- Purpose: fixes one wire arm of a fan motor bracket to a sheet steel panel, and sets the arm's depth behind it.
- Volume: 240,000 a year.
- Panel: 1.5 to 2.5 mm thick, with an 8.7 mm hole. Its inner face is the datum.
- In front: a lock washer (2 mm) and a 5/16-18 UNC nut, 9 mm thick together, tightened to 8 N m. Nobody can hold anything behind the panel.
- Behind: a 4.8 mm low-carbon steel wire, in line with the hole, ending 3 mm from the panel. It is joined for good.
- A fan blade's tip passes 24.5 mm from the hole's axis; keep 10 mm clear of it.
- Load from the arm: 12.5 N along the axis and at most 1.6 N m of bending, with constant vibration.
- Surroundings: frost and condensate for ten years. Threads can't be chased after finishing.

Nothing can be held from behind, so the part has to grip the panel by itself. A 17.5 mm flange, 2 mm thick, stops on the inner face, and its friction resists the nut's torque; that needs a trial at 8 N m. It leaves 15.7 mm to the blade.

C10C wire suits both cold heading and welding. Two blows form the flange, 2.5 times the 6.95 mm blank, and a 1 mm boss behind it. The boss's end is 5 mm across, close to the wire, so both heat alike in a butt weld.

The thread is rolled. Its plain neck and run-out end 1.9 mm from the seat, inside panel and washer. A 0.6 mm fillet under the thread side makes the root 8.15 mm across, which still enters the hole. With 14 mm of length, full thread reaches 12.3 mm; the thickest stack needs 11.5 mm.

Zinc of 12 µm brings the pitch diameter to 7.00 mm, under the basic 7.02 mm.

The part in OpenSCAD (millimetres):

```openscad
// Stud. Z = 0 is the flange's back, 2 mm behind the panel's inner face; the thread points to +Z.

$fn = 96;

THREAD_D = 7.94;  // 5/16-18 UNC, for the fan panel's nuts
PITCH = 25.4 / 18;
SHANK_D = 6.95;  // the blank that the thread is rolled on: class 2A, with room for the zinc
STUD_L = 14;
NECK_L = PITCH;  // plain shank, which lies within the panel
NECK_R = 0.6;
RUN_OUT_L = 0.5;  // from the neck to the thread's full height
POINT_D = 4.5;
POINT_L = 1.7;
FLANGE_D = 17.5;
FLANGE_T = 2;
FLANGE_R = 0.7;
BOSS_D = 5;  // weld boss on the flange's back: near the wire's section, so that both heat alike
BOSS_L = 1;
BOSS_ANGLE = 30;
BOSS_ROOT_D = BOSS_D + 2 * BOSS_L * tan(BOSS_ANGLE);

tip = FLANGE_T + STUD_L;

// Quarter arc about c that begins at angle a; dir is 1 for counterclockwise, -1 for clockwise
function quarter(c, r, a, dir = 1) =
    let (n = $fn / 4)
    [for (i = [0 : n]) c + r * [cos(a + dir * 90 * i / n), sin(a + dir * 90 * i / n)]];

module stud() {
    rotate_extrude()
        polygon(concat(
            [[0, -BOSS_L], [BOSS_D / 2, -BOSS_L], [BOSS_ROOT_D / 2, 0]],
            quarter([FLANGE_D / 2 - FLANGE_R, FLANGE_R], FLANGE_R, -90),
            quarter([FLANGE_D / 2 - FLANGE_R, FLANGE_T - FLANGE_R], FLANGE_R, 0),
            quarter([SHANK_D / 2 + NECK_R, FLANGE_T + NECK_R], NECK_R, 270, -1),
            [
                [SHANK_D / 2, FLANGE_T + NECK_L],
                [THREAD_D / 2, FLANGE_T + NECK_L + RUN_OUT_L],
                [THREAD_D / 2, tip - POINT_L],
                [POINT_D / 2, tip],
                [0, tip],
            ]
        ));
}

stud();
```
